- Closes the cable room in the turning turret of a robot arm; taken off to reach the harness.
- Datum: swivel axis, x toward the arm, in mm.
- The turret has a flat milled rim, from x = −151 to 49 and y ±114, with a bowed rear edge and rounded corners.
- The opening inside it runs from x = −136 to 39 and y ±100.
- A 1 mm nitrile gasket lies between. It is squeezed by 0.2 mm at the fasteners and must stay tight between them.
- IP67 against coolant; no other load.
- The turret's casting can take threads anywhere on the rim. The rim is 10 mm thick, and the threads run through it into the cable room.
- 800 a year.

Sealing decides this lid, since nothing else loads it. A flat plate follows the milled rim best, so it is laser-cut from S235 sheet and painted. A cast lid would need facing for the same result.

The gasket pushes back between the screws and bows the plate. Bow grows with the fourth power of the screw pitch and falls with the cube of the thickness. Going from 3 to 4 mm makes the plate (4/3)³ = 2.4 times as stiff, which pays for a pitch of 50 mm where 3 mm sheet would want 40. That gives fifteen M4 screws, 46 to 52 mm apart round the whole edge.

The screw holes are 4.5 mm and follow the middle of the rim, between the opening and the outer edge. The outline matches the rim, so no ledge catches chips. The gasket can't stop coolant that creeps down a screw and through its thread into the room, so the screws take anaerobic lock, which also seals them. It is renewed whenever the lid has been off.

The part in build123d (millimetres):

```python
"""Turret lid."""

import math
from typing import NamedTuple
from build123d import *

PITCH = {3: 0.5, 4: 0.7, 5: 0.8, 6: 1, 8: 1.25, 10: 1.5, 12: 1.75, 16: 2}  # ISO 261
CLEARANCE = {3: 3.4, 4: 4.5, 5: 5.5, 6: 6.6, 8: 9, 10: 11, 16: 18}  # ISO 273, medium, except M16, which has 17.5 there
COUNTERBORE = {3: 6.5, 4: 8, 5: 10, 6: 11, 8: 15, 10: 18}


def both_sides(*points):
    """The points, then their mirror images across the x axis, in one round."""
    return [*points, *((p[0], -p[1], *p[2:]) for p in reversed(points) if p[1])]


def up(z, plane=Plane.XY, at=(0, 0)):
    return Plane(plane.from_local_coords((*at, z)), plane.x_dir, plane.z_dir)


class Holes(NamedTuple):
    """Equal holes into the face that plane lies on. kind: drill, tap, ream, or sink for a flat floor."""
    plane: Plane
    points: list
    d: float
    depth: float
    kind: str = "drill"
    point: float = 140

    @property
    def pilot(self):
        """Diameter and depth of what is drilled."""
        if self.kind == "tap":
            return round(self.d - PITCH[self.d], 1), self.depth + 2 * PITCH[self.d]
        return (self.d - 0.2, self.depth + 0.55) if self.kind == "ream" else (self.d, self.depth)


class Screws(NamedTuple):
    """A screw pattern on a joint face. The face looks toward the heads, which bear grip above it."""
    size: int
    length: int
    points: list
    grip: float
    standard: str = "ISO4762"

    def threads(self, face=Plane.XY, wall=0):
        return Holes(face, self.points, self.size, math.ceil(max(wall, self.length - self.grip) + 2 * PITCH[self.size]), "tap")

    def passages(self, face=Plane.XY):
        return Holes(up(self.grip, face), self.points, CLEARANCE[self.size], self.grip + 0.5)

    def seats(self, depth, face=Plane.XY):
        return Holes(up(self.grip + depth, face), self.points, COUNTERBORE[self.size], depth, "sink")


LID_T = 4
LID_PLAN = both_sides((49, 112, 10), (-135, 114, 44), (-156, 0, 300))
LID_SCREWS = Screws(4, 12, both_sides((44, 0), (44, 52), (41, 104), (-9, 106), (-59, 106.5), (-109, 105.5), (-136, 68), (-143.5, 23)),
                    LID_T, "ISO7380")
CUT = Mode.SUBTRACT


def outline(points):
    """A sketch through corners (x, y), or (x, y, radius) where one is rounded."""
    with BuildSketch() as sketch:
        Polygon(*[p[:2] for p in points], align=None)
        for x, y, radius in (p for p in points if len(p) > 2):
            fillet(sketch.vertices().sort_by_distance((x, y, 0))[0], radius)
    return sketch.face()


points = LID_PLAN
thickness = LID_T
screws = LID_SCREWS
windows = ()
holes = ()

with BuildPart() as part:
    with BuildSketch():
        add(outline(points))
        for window in windows:
            add(outline(window), mode=CUT)
        for d, places in ((CLEARANCE[screws.size], screws.points), *holes):
            with Locations(*places):
                Circle(d / 2, mode=CUT)
    extrude(amount=thickness, dir=(0, 0, 1))

result = part.part
```
